- Closes the shaft end of a 500 W servo motor and carries the whole motor. 20,000 a year.
- Datum: mounting face z = 0, driven machine at +z, shaft on the z axis.
- Machine: flange 86 square, pilot 80 h7 × 3, four M6 on a 100 circle at 45°, fitted from behind.
- Stator face at z = −26.5: bore 80 H7, 3 deep. Four M4 screws at (±37, ±23) enter 8 mm. A 3 mm pin at (−39.5, 17.5) clocks it. The winding reaches z = −21.5 within radius 38, but only z = −24 within radius 29.
- Bearing 40 × 12, from z = −8.5 to −20.5, must slide. Ahead of it a wave washer 39.5/33, 2.5 high; round its middle an O-ring of 1.5 cord.
- Seal 30 × 7, from z = 2.7 to −4.3.
- Loads: 514 N radial at the bearing, 85 N from the washer, 5.9 N m.
- Oil in front; 90 °C.

Bearing, pilot and stator must share one axis, and no oil may pass the front face. A380 is die-cast near to shape, then the pilot, seal bore, bearing seat and spigot are turned.

The M6 heads need room behind the flange, so the body has 14 mm corner channels behind an 8 mm flange. A 5 mm web carries the bearing hub, and eight ribs, 4 mm wide, brace it to the wall.

The spigot is an unbroken ring, 79.98 × 2.5 mm, in the 3 mm deep stator bore. A groove of 42.4 mm squeezes the 1.5 mm O-ring to 1.2, which stops the sliding bearing ring from creeping round.

The M4 threads are 10 mm deep and start at the stator side. The ears are cored from the front to avoid thick metal, but 2.5 mm stays between core and drill point, so the threads are blind.

CAD program (CadQuery, mm):

```python
"""Front bracket."""

import math
import cadquery as cq

FRAME = 86
CHANNEL, CHANNEL_R, EDGE_R = 14, 6.5, 4  # corner channels that let a key reach the mounting screws
DRAFT, CORE_DRAFT, STOCK, CAST_R, CORE_R, LEAD_IN = 0.6, 2, 0.5, 1, 0.6, 0.4
ROOM_R, RIBS, RIB_W = 38.5, 8, 4  # room for the winding's end turns, and the ribs
SPIGOT_D, SPIGOT_PLAY, SPIGOT_H = 80, 0.02, 2.5  # an unbroken ring centres the bracket in the stator, H7/g6
DOWEL = (3, 8)
DOWEL_DEPTH = 4.5
DOWEL_SPOT = (39.5, 17.5)
REAM_STOCK, REAM_RUNOUT = 0.2, 1
EAR = (37, 23)  # middle of each of the eight ears beside the channels
EAR_CORE_D, EAR_CORE_DEPTH, LEAD_CORE = 6, 12.5, (3.1, 9)  # the ears are cored out, with a lead for the tap drill
TIE_SPOTS = [(a * EAR[0], b * EAR[1]) for a in (1, -1) for b in (1, -1)]
COVER_SPOTS = [(y, x) for x, y in TIE_SPOTS]
CLEAR = {2.5: 2.9, 3: 3.4, 4: 4.5, 6: 6.6}  # ISO 273 medium
PITCH = {2.5: 0.45, 3: 0.5, 4: 0.7, 5: 0.8}
FRONT_L, FLANGE_T, FLANGE_R = 26.5, 8, 6
EDGE_BREAK = 0.3  # round the mounting face and its holes
PILOT_D, PILOT_H, MOUNT_PCD = 80, 3, 100  # IEC 60072 flange FF100: pilot 80, four M6 on a 100 circle
RECESS_R, RECESS_DEPTH, FRONT_WEB = (18.5, 35), 2, 7
FRONT_BEARING, FRONT_HUB_R, FRONT_FLOAT = (17, 24.4, 40, 12), 24, 1  # 6203: bore, inner ring, outside, width
SEAL_D = 30
SEAL_SEAT = 4.3
SEAL_STOP_D = 27
WAVE_H = 2.5
WAVE_SEAT = 6
CREEP_GROOVE_D = 42.4
CREEP_GROOVE_W = 2
FRONT_SEAT = WAVE_SEAT + WAVE_H
FRONT_MIDDLE, FRONT_HUB_END = FRONT_SEAT + FRONT_BEARING[3] / 2, FRONT_SEAT + FRONT_BEARING[3] + FRONT_FLOAT
FRONT_RIB_H, TIE_THREAD = 12, 10


def slope(length, degrees=CORE_DRAFT):
    return length * math.tan(math.radians(degrees))


def polar(radius, degrees):
    return radius * math.cos(math.radians(degrees)), radius * math.sin(math.radians(degrees))


def turned(*points):
    """A closed outline of (radius, z) points, revolved about z."""
    return cq.Workplane("XZ").polyline(points).close().revolve(360, (0, 0, 0), (0, 1, 0))


def discs(z, diameter, spots=((0, 0),)):
    return cq.Workplane("XY", origin=(0, 0, z)).pushPoints(spots).circle(diameter / 2)


def body_outline():
    """The square with its four corner channels."""
    inner = FRAME / 2 - CHANNEL + 1
    return (
        cq.Sketch()
        .rect(FRAME, FRAME - 2 * CHANNEL)
        .rect(FRAME - 2 * CHANNEL, FRAME)
        .clean()
        .vertices("<X or >X or <Y or >Y")
        .fillet(EDGE_R)
        .reset()
        .vertices(cq.selectors.BoxSelector((-inner, -inner, -1), (inner, inner, 1)))
        .fillet(CHANNEL_R)
        .reset()
    )


def drill_depth(size, thread):
    """How deep the tap drill's full diameter goes under a blind thread."""
    return thread + 2 * PITCH[size]


def tapped(size, thread):
    """A blind tapped hole that runs down from z = 0, with its drill's point."""
    core, depth = (size - PITCH[size]) / 2, drill_depth(size, thread)
    return turned((0, 0), (size / 2, 0), (size / 2, -thread), (core, -thread), (core, -depth), (0, -depth - slope(core, 20)))


def reamed(size, depth):
    """A blind pin hole that runs down from z = 0, with its drill's point."""
    seat, core, drilled = size / 2, (size - REAM_STOCK) / 2, depth + REAM_RUNOUT
    return turned((0, 0), (seat, 0), (seat, -depth), (core, -depth), (core, -drilled), (0, -drilled - slope(core, 20)))


def faces_at(part, z):
    return part.faces("|Z").filter(lambda face: abs(face.Center().z - z) < 0.01)


def core(z, diameter, depth, spots=((0, 0),)):
    """Drafted, round-edged core pins that start at z."""
    pins = discs(z, diameter, spots).extrude(depth, taper=CORE_DRAFT)
    return faces_at(pins, z + depth).edges().fillet(CORE_R)


MOUNT_SPOTS = [polar(MOUNT_PCD / 2, 45 + 90 * k) for k in range(4)]
FLANGE_HOLES = {"mounting holes": (MOUNT_SPOTS, CLEAR[6]), "cored holes": (TIE_SPOTS, EAR_CORE_D)}
FRONT_DOWEL_SPOT = (-DOWEL_SPOT[0], DOWEL_SPOT[1])
SPIGOT_R, SWING_R = (SPIGOT_D - SPIGOT_PLAY) / 2, 0.7 * FRAME
FLANGE_CONTOUR = [(PILOT_D / 2 - LEAD_IN, PILOT_H), (PILOT_D / 2, PILOT_H - LEAD_IN), (PILOT_D / 2, 0), (SWING_R, 0)]
SEAL_CONTOUR = [(SEAL_D / 2 + LEAD_IN, PILOT_H), (SEAL_D / 2, PILOT_H - 1), (SEAL_D / 2, -SEAL_SEAT), (SEAL_STOP_D / 2, -SEAL_SEAT)]
FRONT_SEAT_CONTOUR = [(FRONT_BEARING[2] / 2 + LEAD_IN, -FRONT_HUB_END), (FRONT_BEARING[2] / 2, LEAD_IN - FRONT_HUB_END), (FRONT_BEARING[2] / 2, -WAVE_SEAT),
                      (SEAL_STOP_D / 2, -WAVE_SEAT)]
SPIGOT_CONTOUR = [(SPIGOT_R - LEAD_IN, -SPIGOT_H), (SPIGOT_R, LEAD_IN - SPIGOT_H), (SPIGOT_R, 0), (SWING_R, 0)]


def front_bracket_casting():
    """As it leaves the die. The mounting face is at z = 0, the body runs to -z."""
    back, tip, top, hub_end = -FRONT_L - STOCK, -FRONT_L - SPIGOT_H - STOCK, PILOT_H + STOCK, -FRONT_HUB_END - STOCK
    room = discs(tip, 2 * ROOM_R).extrude(-FRONT_WEB - tip, taper=CORE_DRAFT)
    room = room.cut(discs(-FRONT_WEB, 2 * FRONT_HUB_R).extrude(hub_end + FRONT_WEB, taper=CORE_DRAFT))
    room = faces_at(room, -FRONT_WEB).edges().fillet(CAST_R)
    rib = (
        cq.Workplane("XY", origin=(0, 0, -FRONT_WEB))
        .rect(2 * ROOM_R + RIB_W, RIB_W)
        .extrude(-FRONT_RIB_H, taper=CORE_DRAFT)
    )
    for angle in range(0, 180, 360 // RIBS):
        room = room.cut(rib.rotate((0, 0, 0), (0, 0, 1), angle))

    # The channels blend into the back of the flange
    front = cq.Workplane("XY", origin=(0, 0, STOCK))
    casting = discs(STOCK, 2 * SWING_R).extrude(-FLANGE_T - STOCK)
    casting = casting.union(front.placeSketch(body_outline()).extrude(back - STOCK, taper=DRAFT))
    casting = faces_at(casting, -FLANGE_T).edges().filter(lambda edge: edge.Length() < FRAME).fillet(CAST_R)
    square = cq.Sketch().rect(FRAME, FRAME).vertices().fillet(FLANGE_R).reset()
    casting = (
        casting.intersect(front.placeSketch(square).extrude(back - STOCK, taper=DRAFT))
        .union(discs(STOCK, PILOT_D + 2 * STOCK).extrude(PILOT_H, taper=CORE_DRAFT))
        .union(discs(back, SPIGOT_D + STOCK + 2 * slope(SPIGOT_H)).extrude(-SPIGOT_H, taper=CORE_DRAFT))
        .cut(room)
        .cut(turned((RECESS_R[0], top), (RECESS_R[0] + 1, -RECESS_DEPTH), (RECESS_R[1] - 1, -RECESS_DEPTH), (RECESS_R[1], top)))
    )
    casting = faces_at(casting, -RECESS_DEPTH).edges().fillet(CAST_R)
    # Cored bores and holes
    return (
        casting.cut(core(top, SEAL_D - STOCK, -PILOT_H - SEAL_SEAT))
        .cut(core(hub_end, FRONT_BEARING[2] - STOCK, FRONT_HUB_END - WAVE_SEAT))
        .cut(discs(-WAVE_SEAT - STOCK, SEAL_STOP_D - 2 * STOCK).extrude(WAVE_SEAT, taper=CORE_DRAFT))
        .cut(discs(-FLANGE_T, CLEAR[6] - STOCK, MOUNT_SPOTS).extrude(FLANGE_T + STOCK, taper=CORE_DRAFT))
        .cut(core(back, EAR_CORE_D, FRONT_L - FRONT_WEB + RECESS_DEPTH, COVER_SPOTS))
        .cut(core(STOCK, EAR_CORE_D, -EAR_CORE_DEPTH, TIE_SPOTS))
        .cut(core(back, *LEAD_CORE, TIE_SPOTS))
    )


rim = [(r, z - FRONT_L) for r, z in SPIGOT_CONTOUR]
bracket = (
    front_bracket_casting()
    .intersect(turned(*FLANGE_CONTOUR, *rim[::-1], (ROOM_R - 3, rim[0][1]), (ROOM_R - 3, -FRONT_HUB_END), *FRONT_SEAT_CONTOUR,
                      *SEAL_CONTOUR[::-1]))
    .cut(discs(-FRONT_MIDDLE, CREEP_GROOVE_D).extrude(CREEP_GROOVE_W / 2, both=True))
    .cut(discs(0, CLEAR[6], MOUNT_SPOTS).extrude(-FLANGE_T))
)
bracket = bracket.newObject(faces_at(bracket, 0).val().outerWire().Edges()).chamfer(EDGE_BREAK)
for spots, diameter in FLANGE_HOLES.values():
    radius = diameter / 2 + EDGE_BREAK
    for x, y in spots:
        bracket = bracket.cut(turned((0, 0), (radius, 0), (0, -radius)).translate((x, y, 0)))
dowel_hole = reamed(DOWEL[0], DOWEL_DEPTH).rotate((0, 0, 0), (1, 0, 0), 180)
bracket = bracket.cut(dowel_hole.translate((*FRONT_DOWEL_SPOT, -FRONT_L)))
tie_hole = tapped(4, TIE_THREAD).rotate((0, 0, 0), (1, 0, 0), 180)
for x, y in TIE_SPOTS:
    bracket = bracket.cut(tie_hole.translate((x, y, -FRONT_L)))

result = bracket
```
